A framing nailer rides on an air slide at the end of a robot. This bracket joins the two. Datum: centre of the slide table's four screws, on its downward face; x is the nail's direction.

- Table: four M6 threads, 40 mm apart along x and 54 mm across.
- Nailer handle: an upright face at x = 61 mm, looking back at the table's screws. It has two M8 threads, 24 mm below the table, at y = −17 and +58 mm.
- The slide presses the nose on the wood with 161 N, at y = 158 mm.
- The nailer weighs 4.2 kg and kicks at every shot.
- Both faces must be square, or the nails go astray.
- 40 a year.

Squareness under repeated shocks settles the form: one solid angle, with no weld or bend. I saw it from 6061-T6 flat bar and mill it to two 12 mm legs. The level leg is 93 mm long and the upright one reaches 44 mm down. Aluminium keeps the moving mass low.

It is 112 mm wide, to take in both handle screws. The nose force acts beyond them, so the nearer screw's place sees 161 × 175 / 75 = 376 N. That acts 12 mm below the level leg and bends the upright one with about 5 MPa, so the 12 mm serves stiffness.

The M6 screws go up from below and the M8 screws in from behind. The M8 line lies 12 mm under the level leg, so a hexagon key passes below the M6 heads.

The model, in CadQuery:

```python
"""Nailer mount. The brief's datum stands at x = -130, y = 62, z = -151 here; the axes point the same way."""

import cadquery as cq

CLEAR = {3: 3.4, 4: 4.5, 5: 5.5, 6: 6.6, 8: 9, 10: 11, 12: 13.5, 16: 17.5, 20: 22}

SPINDLE_Z = -107
NAIL_Z = -175
ARM_T = 6
FEED = (-95, 62, SPINDLE_Z - ARM_T)  # an air slide table, whose ball guide bears 60 N m; pressing the nose asks 27
FEED_H = 28
TABLE_T = 10
MOUNT_X, MOUNT_T = -81, 12
HANDLE_SCREWS = [(y, NAIL_Z) for y in (45, 120)]

top, front = FEED[2] - FEED_H - TABLE_T, MOUNT_X + MOUNT_T
mount = (
    cq.Workplane("XZ", origin=(0, 136, 0))
    .polyline([(-162, top), (front, top), (front, NAIL_Z - 20), (MOUNT_X, NAIL_Z - 20), (MOUNT_X, top - MOUNT_T), (-162, top - MOUNT_T)])
    .close()
    .extrude(112)
    .copyWorkplane(cq.Workplane("XY", origin=(FEED[0] - 35, FEED[1], top)))
    .rarray(40, 54, 2, 2)
    .hole(CLEAR[6], MOUNT_T)
    .copyWorkplane(cq.Workplane("YZ", origin=(front, 0, 0)))
    .pushPoints(HANDLE_SCREWS)
    .hole(CLEAR[8], MOUNT_T)
)

result = mount
```
